- Joins one pole of a breaker to the contactor below it: 350 A, 380 V, three poles side by side at 45 pitch. 600 a year.
- Datum: the contactor's terminal screw.
- Both terminals are M10 on pads in one plane, 248 apart. Their pockets are 31.5 wide and end 14 beyond each screw.
- A current transformer is clamped round the part, with its middle 36.5 or 86.5 above the datum. Its window is 30.5 x 10.5.
- A fuse holder for the auxiliary supplies is held by an M5 screw at 161.5 above the datum; no wire may lie ahead of that fuse.
- Cabinet air up to 60 C.

Both pads lie in one plane, so the link is a straight flat bar. The pockets and the transformer's window allow a width of 30 mm, which also leaves 15 mm of air to the next pole.

The thickness is open up to 10 mm. At 5 mm the bar carries 350 / 150 = 2.3 A/mm2 and sheds about 4 W between its terminals. It also gives the M5 thread six turns, so the fuse holder is screwed straight to the copper and needs no nut behind.

Each end stands 13 mm beyond its screw, 1 mm short of the pocket's end. The terminal holes are 11 mm.

Copper flat bar is sawn to 274 mm, drilled and tapped in a jig, and tinned so that the joints stay good. One piece serves all three poles, since the current transformer can be clamped at either height.

The part in OpenSCAD (millimetres):

```openscad
// Mains link.

$fn = 96;

MAINS_W = 30;
MAINS_T = 5;
BREAKER_Z = 980;
BREAKER_PAD = 113.5;
CONTACTOR_Z = 520;
CONTACTOR_PAD = 98.5;
TAP_Z = 780;  // where the auxiliary supplies leave the mains links
CLEAR_M10 = 11;
eps = 0.01;

LINK_ZS = [CONTACTOR_Z + CONTACTOR_PAD, BREAKER_Z - BREAKER_PAD];

span = LINK_ZS[1] - LINK_ZS[0];

module hole(d, y) {
    translate([0, y, -eps])
        cylinder(d = d, h = MAINS_T + 2 * eps);
}

difference() {
    translate([-MAINS_W / 2, -13, 0])
        cube([MAINS_W, span + 26, MAINS_T]);
    for (y = [0, span])
        hole(CLEAR_M10, y);
    hole(5, TAP_Z - LINK_ZS[0]);
}
```
